Low railings mark the tracks of a travelling machine. This part is the lower rail along the front stretch of one side.

- It passes through round holes of 22.5 mm in the posts, 335 mm above the floor. The posts are 54 mm across.
- Measured from the corner post's axis, the other posts stand at 590, 1,910, 3,230, 4,550 and 5,870 mm.
- It begins flush with the outer face of the corner post. It ends on the axis of the last post, where the next rail meets it inside.
- A person who leans a knee on it in the middle of a bay puts 300 N on it. It must not stay bent.
- The open end at the corner must be able to take a push-in plug.
- It stands indoors, among welding spatter and dust. Bar and tube come in 6 m lengths.
- Quantity: 120 a year.

The posts' holes call for a round rail just under 22.5 mm. Tube of 22.225 mm slides through with 0.3 mm to spare, and a weld at the posts then holds it. A plain saw cut at each end is all the work.

The length is 5,870 mm plus half a post, 27 mm, which makes 5,897 mm. One 6 m tube gives one rail with no joint between posts.

The longest bay is 1,320 mm. Taken as a simple span, 300 N at its middle gives 99 N m. With a 3 mm wall the section modulus is 772 mm³, so the stress is 128 MPa against a yield of 235 MPa for S235. The welds at the posts lower it further.

The open bore of 16.2 mm takes a ribbed plug at the corner. The other end is hidden inside its post and needs none.

The part in CadQuery (millimetres):

```python
"""Front knee rail, drawn upright: z runs along it from the open end, which lies 27 mm outside the corner post's axis."""

import cadquery as cq


def row(pitch, count, middle=0):
    return [middle + pitch * (k - (count - 1) / 2) for k in range(count)]


RAILING_LENGTH, RAILING_MID = 13200, -1050  # the travelling machine stops over 500 short of both ends, so that it crushes nobody there (ISO 13854)
POSTS = [RAILING_MID - RAILING_LENGTH / 2, *row(1320, 10, -1120), RAILING_MID + RAILING_LENGTH / 2]
POST_D = 53.975
KNEE_RAIL_D = 22.225
KNEE_RAIL_WALL = 3
RAIL_JOINTS = [POSTS[k] for k in (0, 5, 8, 11)]

d = KNEE_RAIL_D
wall = KNEE_RAIL_WALL
length = RAIL_JOINTS[1] - RAIL_JOINTS[0] + POST_D / 2

result = cq.Workplane("XY").circle(d / 2).circle(d / 2 - wall).extrude(length)
```
